Find us the magnet for a force coil whose current is the reading of a 4,600 g balance. Any change in field changes the reading in proportion. Rooms run from 15 to 35 °C, and the coil adds up to 0.12 W nearby. A sensor lets us correct for temperature, but the less there is to correct the better.

Heights are from the magnet's seat. The seat is a recess in a steel pot, 28.1 mm across and 1 mm deep. The coil, 35.2 mm in mean diameter, spans 6 to 14 mm. On top of the magnet goes a steel pole plate whose rim is 5 mm high and reaches 1 mm down over the magnet; the rim must lie within the coil's span. The mean field wanted at the coil is 0.33 T.

The temperature sensor, 3 mm across, stands on the axis inside the magnet. We need 3,000 a year.

Drift with temperature picks the material. Samarium-cobalt loses about 0.04% per degree, which is 4,600 x 0.0004 = 1.8 g at full load. Neodymium loses more than twice that, and would leave more for the sensor to correct.

The shape is a plain ring, pressed, sintered and then ground, as this brittle material does not suit finer features. It is 28 mm across, and its rim is ground because the rim centres it in the recess. At 8 mm high it puts the pole plate's rim at 7 to 12 mm, inside the coil's 6 to 14.

The coil needs 0.33 T x pi x 35.2 x 8 mm = 0.29 mWb. Over the ring's 606 mm² that is 0.48 T, before leakage. The field itself is to be tested.

The 3.5 mm bore leaves the sensor 0.25 mm all round, so it reads the magnet's own temperature. Chamfers of 0.4 mm protect the outer edges from chipping.

The part in CadQuery (millimetres):

```python
"""Magnet. A ring with the thermistor in its core; it is magnetised and aged in its pot."""

import cadquery as cq

MAGNET_D = 28
MAGNET_H = 8
PROBE_D = 3

stock = 0

r, bore, edge, low, high = MAGNET_D / 2 + stock, PROBE_D / 2 + 0.25, 0.4 + 2 * stock, -stock, MAGNET_H + stock

result = (
    cq.Workplane("XY", origin=(0, 0, low))
    .circle(r)
    .circle(bore)
    .extrude(high - low)
    .edges(cq.selectors.RadiusNthSelector(-1))
    .chamfer(edge)
)
```
